Three flat decks in a serving robot's base are stacked one over the other, and something has to hold them apart and carry the figure above. The clear distance is 146 mm in both storeys.

There are four supports per storey. Every deck has 9 mm holes for M8 screws at these points. At the two rear points the supports of both storeys stand in line, with only a 4 mm deck between them, so they must be joined through it. The others are screwed from the free side of the deck.

With a full tray and a guest leaning on it, each upper support is pushed or pulled with up to about 320 N. The fitter has to hold the piece against turning while tightening, with boards close by. 1,600 a year, one type for all places, dry indoors.

One symmetrical post serves every place: round 6061-T6 bar, turned to 146 mm with square ends, since the ends set the decks parallel.

Both ends are tapped M8, 20 mm deep. That takes a screw from a deck's free side. At the rear, a 30 mm stud through the 4 mm deck leaves 13 mm of thread in each post.

The diameter is 16 mm. After the 0.5 mm chamfer, the end face still has a ring from 9 to 15 mm to bear on the deck round its hole. Strength does not decide: at the cross hole, 320 N on 201 - 5 x 16 = 121 mm² is 2.6 MPa.

A 5 mm cross hole at mid-length takes a tommy bar, so no flats are needed and no spanner has to swing between the boards.

CAD program (CadQuery, mm):

```python
"""Pillar."""

import cadquery as cq

PITCH = {3: 0.5, 4: 0.7, 5: 0.8, 6: 1, 8: 1.25, 22: 1.5}
PILLAR_D, PILLAR_L, PILLAR_TAP = 16, 146, 20
PILLAR_TOMMY = (5, PILLAR_L / 2)

d = PILLAR_D
thread = 8
depth = PILLAR_TAP
tommy = PILLAR_TOMMY

core, drilled = thread - PITCH[thread], depth + 4 * PITCH[thread]

tapping = (
    cq.Workplane("XY")
    .circle(thread / 2)
    .extrude(depth)
    .union(cq.Workplane("XY").circle(core / 2).extrude(drilled))
)
cross_hole = (
    cq.Workplane("XZ", origin=(0, 0, tommy[1]))
    .circle(tommy[0] / 2)
    .extrude(d, both=True)
)

post = (
    cq.Workplane("XY")
    .circle(d / 2)
    .extrude(PILLAR_L)
    .faces("|Z")
    .edges()
    .chamfer(0.5)
    .cut(tapping)
    .cut(tapping.mirror("XY", (0, 0, PILLAR_L / 2)))
    .cut(cross_hole)
)

result = post
```
